Technicians adjust our transfer switch with its door open. The control boards sit on that door in a steel tray, 300 x 460 mm outside, and need a cover that protects them but leaves the settings visible and within reach. We build 300 a year.

All places are in mm from the cover's middle, as the technician sees it. Seven trimmers are turned with a small screwdriver: five at height 167, from -88 to -20 at 17 pitch, and two at height -149, at 12 and 34. Two switches at (73, 24) and (73, -24) are set with a fingertip.

The cover rests on the tray's rim and on four posts with M6 threads, at 260 x 420. The boards' surface lies 50 behind it. They carry low voltage only. Expect knocks from tools, and a door that is slammed now and then.

The settings have to be seen through the cover, and tools will hit it, so it is clear polycarbonate, which dents where acrylic would crack. A flat plate is enough, because the tray's rim carries it all round. It is 3 thick and 300 x 460, flush with the tray, with corners of radius 5.

Each trimmer has its own hole of 7. A screwdriver goes through and is steered toward its trimmer, 50 further in, while a finger stays out. At 17 pitch, 10 mm of plastic remain between neighbours. The two switches get holes of 30, wide enough for a finger to reach in. That is allowed here, as only low voltage lies behind them.

The four screw holes are also 7. They give the M6 screws a millimetre of play, and one cutter size serves all eleven small holes.

The plate is routed from sheet, which needs no tool of its own for 300 a year. Its edges come out matt, which does no harm here; a laser would brown them.

The part in FreeCAD (millimetres):

```python
"""Board cover."""

import FreeCAD as App
import Part
from FreeCAD import Vector

TRAY_W = 300
TRAY_H = 460
TRAY_STUDS = (260, 420)
COVER_T = 3
COVER_HOLE = 7
BOARDS = {"Logic board": (220, 110, 0, 125), "Exerciser board": (125, 85, -30, 0), "Sensor board": (100, 100, -42, -125)}  # width, height, and place of its middle: to the left and up from the cover's middle, as the technician sees it
TRIMMERS = {"Logic board": [(-88 + 17 * k, 42) for k in range(5)], "Sensor board": [(-30, -24), (-8, -24)]}
EXERCISE_SWITCHES, FINGER_HOLE = [(43, -24), (43, 24)], 30  # all are reached through the cover


def corners(w, h):
    return [(sx * w / 2, sy * h / 2) for sx in (-1, 1) for sy in (-1, 1)]


def over_board(name, places):
    """Places on a board, as they lie on the cover."""
    _, _, u, v = BOARDS[name]
    return [(x - u, y + v) for x, y in places]


COVER_HOLES = {COVER_HOLE: corners(*TRAY_STUDS) + [p for name, places in TRIMMERS.items() for p in over_board(name, places)],
               FINGER_HOLE: over_board("Exerciser board", EXERCISE_SWITCHES)}

cover = Part.makeBox(TRAY_W, TRAY_H, COVER_T, Vector(-TRAY_W / 2, -TRAY_H / 2, 0))
cover = cover.makeFillet(5, [e for e in cover.Edges if abs(e.Length - COVER_T) < 1e-6])
holes = [Part.makeCylinder(d / 2, COVER_T + 2, Vector(x, y, -1))
         for d, places in COVER_HOLES.items() for x, y in places]
cover = cover.cut(Part.makeCompound(holes))

result = cover
Part.show(result)
```
